To pitch a glider, a motor-driven screw pushes the battery fore and aft. This part ties the battery's front plate to that screw. Datum: the plate's front face on the screw's axis, positive aft.

- Screw: M8 x 1.25, stainless steel.
- Plate: 5 mm aluminium with a 14.2 mm hole, and two M3 threads opposite each other on a 10.5 mm radius.
- Force 100 N, at most 200 N, both ways, at 4.5 mm/s.
- The pack must stay put without power, on a dry thread: no grease near the electronics.
- At the forward end of travel a lock nut comes within 9 mm of the plate's front face.
- Toward the hull 14 mm is free from the axis.
- One per vehicle; 100 vehicles a year.

A dry thread against stainless steel calls for a plastic nut. Acetal slides without grease, and its friction is still well above the 3° lead of an M8 thread, so the pack holds itself without a brake.

I turn it as a flanged bush. The 14 mm body passes through the plate's hole and centres it. The flange, 28 mm across and 4 mm thick, lies on the front face and takes two M3 screws. With 3 mm screw heads it stands 7 mm forward, inside the 9 mm that the lock nut leaves.

The body runs 12 mm aft, so the thread is 16 mm long in all, about 12 turns. At 200 N the flanks carry roughly 1 MPa, which keeps wear low. Both ends of the bore are chamfered to start the screw.

CAD program (CadQuery, mm):

```python
"""Lead nut."""

import math
import cadquery as cq

CLEAR = {2: 2.4, 2.5: 2.9, 3: 3.4, 4: 4.5, 5: 5.5, 6: 6.6}  # clearance holes


def polar(r, *angles):
    return [(r * math.cos(math.radians(a)), r * math.sin(math.radians(a))) for a in angles]


LEAD_D = 8
LEAD_NUT_SCREWS = polar(10.5, 158, 338)


def flanged_bush(bore, body, flange_r, flange_t, length):
    """Half section, from radii: the flange lies below z = 0."""
    return (
        cq.Workplane("XZ")
        .polyline([
            (bore + 0.5, -flange_t),
            (flange_r, -flange_t),
            (flange_r, 0),
            (body, 0),
            (body, length - 0.5),
            (body - 0.5, length),
            (bore + 0.5, length),
            (bore, length - 0.5),
            (bore, 0.5 - flange_t),
        ])
        .close()
    )


LEAD_NUT_FLANGE, LEAD_NUT_L = 4, 12

nut = (
    flanged_bush(LEAD_D / 2, 7, 14, LEAD_NUT_FLANGE, LEAD_NUT_L)
    .revolve(360, (0, 0, 0), (0, 1, 0))
    .copyWorkplane(cq.Workplane("XY"))
    .pushPoints(LEAD_NUT_SCREWS)
    .hole(CLEAR[3], LEAD_NUT_FLANGE)
)

result = nut
```
